Background: a spur pair drives the hollow reducer that rolls a robot's forearm. This case encloses the pair. Datum: roll axis, x rearward from the reducer's rear face, y across, z up.

What it has to do:
- Fit over the reducer's Ø220 tail, which has eight M8 threads evenly spaced on Ø202, the first at 22.5° (angles run from y towards z).
- Clear the wheel (Ø207.5, x 24 to 46) and the pinion (Ø72.5, at y 133, z −25), whose end screw reaches forward to x 16.
- Take the next case at x = 50: M8 bolts at y/z 10/126, 58/166, 224/148, 284/70, 284/−84, 218/−84, 222/22; Ø8 dowels at 34/146 and 252/−84; seven M6 on Ø227 round the grease, at 35, 125, 165, 208, 238, 283 and 318°.
- Carry that case and three 11 kg motors behind it.
- Hold grease, with a filler and a vent, under outside spray.

It moves with the elbow, so weight counts. 300 a year.

Weight and a shallow open shape point to aluminium A356, sand-cast from a plain pattern. All walls have 1.2° of draft and every pocket opens to the rear, so no core is needed.

The case sits on the reducer's tail with a 4 mm deep recess, which centres it. Eight screws go through a 12 mm floor from inside. The pinion's pocket is 2 mm deeper than their seats and alone would take away over a quarter of the face under the screw head at y 93, z −39. So a Ø18 pad stands in the pocket round this screw, cast up to x = 15 and spot-faced to x = 12 like the others. The middle is open, about Ø184, so reducer and gears share one grease room.

The wheel's pocket is Ø219 at its mouth and leaves about 5 mm round the teeth, and 3 at the screw bosses; the pinion's leaves more than 2. Beside them the case is hollowed out to a wall with lands for the M8 bolts.

The rear face is milled flat, because it is the joint that seals the grease. Flange sealant closes it, and the joint on the reducer's tail too. Seven M6 threads stand close round the room to hold the lid down between the larger bolts. The filler enters from below on a spot-faced seat and the vent is in the front. On the rough cast face the vent's sealing ring couldn't be trusted to keep out spray, so it has a Ø18 spot face too, 1 mm deep.

The model, in build123d:

```python
"""Gear case. The reducer's rear face, the brief's x = 0, is at x = -262 here (GEAR_CASE_X); y and z are the same."""

import math
from collections import namedtuple
from functools import cache
from build123d import *

UP = (0, 0, 1)
DOWN = (0, 0, -1)
FAR = (0, 1, 0)
FRONT = (-1, 0, 0)
REAR = (1, 0, 0)
STOCK = 3  # left on castings where they are machined
LEAD_IN = 0.5
DRAFT = math.tan(math.radians(1.2))  # of castings from a plain pattern
GRIP = 0.015
PITCH = {3: 0.5, 5: 0.8, 6: 1, 8: 1.25, 10: 1.5, 12: 1.75, 16: 2}
PLUG_SEAT = 18  # spot face for the collar and sealing ring of a DIN 908 M10x1 plug
TAP_DRILL = {3: 2.5, 5: 4.2, 6: 5, 8: 6.8, 10: 8.5, 12: 10.2, 16: 14}
CLEAR = {3: 3.4, 5: 5.5, 6: 6.6, 8: 9, 10: 11, 12: 13.5, 16: 17.5}
Holes = namedtuple("Holes", "spots way d depth tap pitch ream", defaults=[0, None, False])  # drilled against way; tap: the thread's depth; pitch, if it is fine
Seat = namedtuple("Seat", "spots way d depth cored fit lead", defaults=[None, False, LEAD_IN])  # a round recess; cored: the hole in its floor, None if cut from solid
Facing = namedtuple("Facing", "spot way long wide")  # a flat that is milled


def facing(spot, way):
    """The plane at spot that looks along way."""
    way = Vector(way).normalized()
    first = Vector(FAR) if abs(way.X) > 0.5 else Vector(REAR)
    return Plane(Vector(spot), x_dir=first - way * first.dot(way), z_dir=way)


def ring(centre, way, radius, angles):
    """Points on a bolt circle; a count gives even steps, the first half a step from the x axis."""
    angles = [(k + 0.5) * 360 / angles for k in range(angles)] if isinstance(angles, int) else angles
    plane = facing(centre, way)
    return [plane.from_local_coords((radius * math.cos(math.radians(a)), radius * math.sin(math.radians(a)), 0)) for a in angles]


def tapped(spots, way, size, thread):
    return Holes(spots, way, size, thread + 3 * PITCH[size], thread)


def port(spots, way, depth):
    """An M10x1 grease port."""
    return Holes(spots, way, 10, depth, 10, 1)


def cleared(spots, way, size, depth):
    return Holes(spots, way, CLEAR[size], depth)


Reducer = namedtuple("Reducer", "nose flange tail carrier pilot front back length case_bolts carrier_bolts bore")
RV4 = Reducer(216, 264, 220, 182, 140, 10, 37, 70, (8, 121, 12), (10, 79, 12), 84)
PILOT_HEIGHT = 4
Gear = namedtuple("Gear", "module teeth")
ROLL_WHEEL, ROLL_PINION = Gear(2.5, 81), Gear(2.5, 27)


def centres(a, b):
    return a.module * (a.teeth + b.teeth) / 2


def toward(distance, degrees):
    return distance * math.cos(math.radians(degrees)), distance * math.sin(math.radians(degrees))


ROLL_OUTPUT_X = -332
GEAR_CASE_X = ROLL_OUTPUT_X + RV4.length
GEAR_FLOOR_X = -250
BELT_CASE_X = -212
MOTOR_FACE_X = -138
ROLL_MOTOR_ANGLE = -10.5
ROLL_MOTOR = (MOTOR_FACE_X, *toward(centres(ROLL_WHEEL, ROLL_PINION), ROLL_MOTOR_ANGLE))
CASE_RADIUS = 121
CASE_OUTLINE = [(-CASE_RADIUS, -CASE_RADIUS, 120), (45, -CASE_RADIUS, 20), (70, -101, 20), (304, -101, 4), (304, 92, 4), (215, 190, 4), (55, 190, 4), (-40, 115, 10), (-CASE_RADIUS, 83, 119)]  # y, z
CASE_BOLTS = [(10, 126), (58, 166), (224, 148), (284, 70), (284, -84), (218, -84), (222, 22)]  # y, z
CASE_DOWELS = [(34, 146), (252, -84)]
LID_SCREWS = [toward(113.5, a) for a in (35, 125, 165, 208, 238, 283, 318)]
CASE_LANDS = [(198, -68, 8), (294, -68, 8), (294, 54, 8), (268, 54, 10), (268, 112, 8), (248, 134, 8), (206, 134, 10), (206, 180, 8), (88, 180, 8)]  # the far side of the hollow beside the gears, round the bolts
GEAR_POCKET = [*CASE_LANDS, (44, 118, 8), (96, 82, 100), (120, 34, 8), (186, 16, 40)]
GEAR_POCKET_VENTS = [(110, 150), (250, 60)]  # also take the fixture's screws
GEAR_CASE_BOLTS, GEAR_CASE_FRONT = (8, 101, 8), GEAR_CASE_X - PILOT_HEIGHT
GEAR_CASE_PORTS = [((GEAR_CASE_FRONT + 1, 152, -28), FRONT), ((GEAR_CASE_FRONT + 26, 10, 2 - CASE_RADIUS), DOWN)]  # vent and filler


def across(x, spots):
    return [(x, y, z) for y, z in spots]


GEAR_CASE_FACES = [Facing((BELT_CASE_X, 91, 34), REAR, 430, 316)]
GEAR_CASE_SEATS = [
    Seat([(GEAR_CASE_X - PILOT_HEIGHT, 0, 0)], FRONT, RV4.tail, PILOT_HEIGHT, 182, True),
    Seat(ring((GEAR_FLOOR_X, 0, 0), REAR, *GEAR_CASE_BOLTS[1:]), REAR, 14, 0),
    *[Seat([spot], way, PLUG_SEAT, 0) for spot, way in GEAR_CASE_PORTS],
]
GEAR_CASE_HOLES = [
    cleared(ring((GEAR_FLOOR_X, 0, 0), REAR, *GEAR_CASE_BOLTS[1:]), REAR, 8, 14),
    tapped(across(BELT_CASE_X, CASE_BOLTS), REAR, 8, 19),
    Holes(across(BELT_CASE_X, CASE_DOWELS), REAR, 8 - GRIP, 14, ream=True),
    tapped(across(BELT_CASE_X, LID_SCREWS), REAR, 6, 16),
    *[port([spot], way, 17) for spot, way in GEAR_CASE_PORTS],
    tapped([(GEAR_CASE_FRONT, 290, -41)], FRONT, 6, 10),
    tapped([(GEAR_CASE_FRONT + 20, 268, -101 + 20 * DRAFT)], DOWN, 6, 8),
    cleared(across(GEAR_CASE_FRONT, GEAR_POCKET_VENTS), FRONT, 6, 10),
]


def rounded_path(corners, closed=True):
    """Edges along corners (u, v) or (u, v, radius)."""
    points, edges, stops = [Vector(c[0], c[1]) for c in corners], [], []
    for k, (corner, p) in enumerate(zip(corners, points)):
        if len(corner) < 3:
            stops.append((p, None, p))
            continue
        a, b = (points[k - 1] - p).normalized(), (points[(k + 1) % len(points)] - p).normalized()
        half = math.radians(a.get_angle(b)) / 2
        run = corner[2] / math.tan(half)
        stops.append((p + a * run, p + (a + b).normalized() * corner[2] * (1 / math.sin(half) - 1), p + b * run))
    for k, (start, middle, end) in enumerate(stops):
        if middle:
            edges.append(Edge.make_three_point_arc(start, middle, end))
        if (closed or k + 1 < len(stops)) and (stops[(k + 1) % len(stops)][0] - end).length > 1e-6:
            edges.append(Edge.make_line(end, stops[(k + 1) % len(stops)][0]))
    return edges


def outline(corners):
    return Face(Wire(rounded_path(corners)))


def rectangle(u0, u1, v0, v1, *radius):
    return [(u0, v0, *radius), (u1, v0, *radius), (u1, v1, *radius), (u0, v1, *radius)]


def disc(radius, u=0, v=0):
    return Face(Wire.make_circle(radius, Plane((u, v, 0))))


def oval(a, radius_a, b, radius_b):
    """Two circles and their tangents."""
    a, b = Vector(a), Vector(b)
    along, sine = (b - a).normalized(), (radius_a - radius_b) / (b - a).length
    up, down = (along * sine + Vector(-along.Y, along.X) * side * math.sqrt(1 - sine**2) for side in (1, -1))
    return Face(Wire([
        Edge.make_line(a + up * radius_a, b + up * radius_b), Edge.make_three_point_arc(b + up * radius_b, b + along * radius_b, b + down * radius_b),
        Edge.make_line(b + down * radius_b, a + down * radius_a), Edge.make_three_point_arc(a + down * radius_a, a - along * radius_a, a + up * radius_a)]))


def prism(sketch, axis, start, end, edge=0):
    """A sketch drawn along an axis, with its rims rounded by edge. Across x it is in (y, z), across y in (x, z), across z in (x, y)."""
    sketch = outline(sketch) if isinstance(sketch, list) else sketch
    plane = {"x": Plane.YZ.offset(start), "y": Plane.XZ.offset(-start), "z": Plane.XY.offset(start)}[axis]
    along = Vector({"x": REAR, "y": FAR, "z": UP}[axis])
    solid = Solid.extrude((plane * sketch).face(), along * (end - start))
    return solid.fillet(edge, [e for e in solid.edges() if abs(e.tangent_at(0.5).dot(along)) < 0.01]) if edge else solid


def drafted(sketch, start, end, axis="x"):
    """A prism that narrows by the draft from start to end."""
    face = prism(sketch, axis, start, end).faces().sort_by(Axis((0, 0, 0), along := Vector({"x": REAR, "z": UP}[axis]) * (end - start)))[0]
    return Solid.extrude_taper(-face, along, math.degrees(math.atan(DRAFT)))


def spun(corners, spot=(0, 0, 0), way=UP):
    """An outline in (radius, height), turned about the line through spot."""
    return facing(spot, way) * Solid.revolve(Plane.XZ * outline(corners), 360, Axis.Z)


def drilled(table):
    """What the drills and taps of a table take away. Threads are plain, at the major diameter."""
    tools = []
    for row in table:
        r = (row.d - row.pitch if row.pitch else TAP_DRILL[row.d] if row.tap else row.d) / 2
        mouth = [(row.d / 2, STOCK), (row.d / 2, -row.tap), (r, -row.tap)] if row.tap else [(r, STOCK)]
        shape = [(0, STOCK), *mouth, (r, -row.depth), (0, -row.depth - r * math.tan(math.radians(31)))]
        tools += [spun(shape, spot, row.way) for spot in row.spots]
    return tools


def mill_away(seats=(), faces=(), above=STOCK + 0.5):
    """The cuts of a casting's machining, one list of solids after the other."""
    for flat in faces:
        yield [facing(flat.spot, flat.way) * prism(rectangle(-flat.long / 2, flat.long / 2, -flat.wide / 2, flat.wide / 2), "z", 0, above)]
    for seat in seats:
        r = seat.d / 2
        mouth = [(r + seat.lead, above), (r + seat.lead, 0), (r, -seat.lead)] if seat.fit else [(r, above)]
        yield [spun([(0, above), *mouth, (r, -seat.depth), (0, -seat.depth)], spot, seat.way) for spot in seat.spots]


@cache
def gear_case_casting():
    front, floor, rear = GEAR_CASE_FRONT, GEAR_CASE_X + 4, BELT_CASE_X + STOCK
    with BuildPart() as case:
        add(drafted(CASE_OUTLINE, front, rear))
        add(drafted(oval((246, -30), 4, (268, -30), 4), front, front - 4))
        add(drafted(GEAR_POCKET, rear, floor), mode=Mode.SUBTRACT)
        add(drafted(disc(13, *CASE_BOLTS[-1]), floor, rear))
        add(drafted(disc(109.5), rear, GEAR_FLOOR_X + STOCK), mode=Mode.SUBTRACT)
        add(drafted(disc(39.5, *ROLL_MOTOR[1:]), rear, GEAR_FLOOR_X - 2), mode=Mode.SUBTRACT)
        add(drafted(disc(9, *toward(GEAR_CASE_BOLTS[1], -22.5)), GEAR_FLOOR_X - 2, GEAR_FLOOR_X + STOCK))  # pad for the reducer screw at the pocket's edge
        add(drafted(disc(93), rear, front), mode=Mode.SUBTRACT)
        add([drafted(disc(6.6, y, z), GEAR_FLOOR_X + STOCK, rear) for y, z in LID_SCREWS])
    return case.part


casting = gear_case_casting()
seats = GEAR_CASE_SEATS
holes = GEAR_CASE_HOLES
faces = GEAR_CASE_FACES
above = STOCK + 0.5

with BuildPart() as piece:
    add(casting)
    for cut in mill_away(seats, faces, above):
        add(cut, mode=Mode.SUBTRACT)
    for row in holes:
        add(drilled([row]), mode=Mode.SUBTRACT)

result = piece.part
```
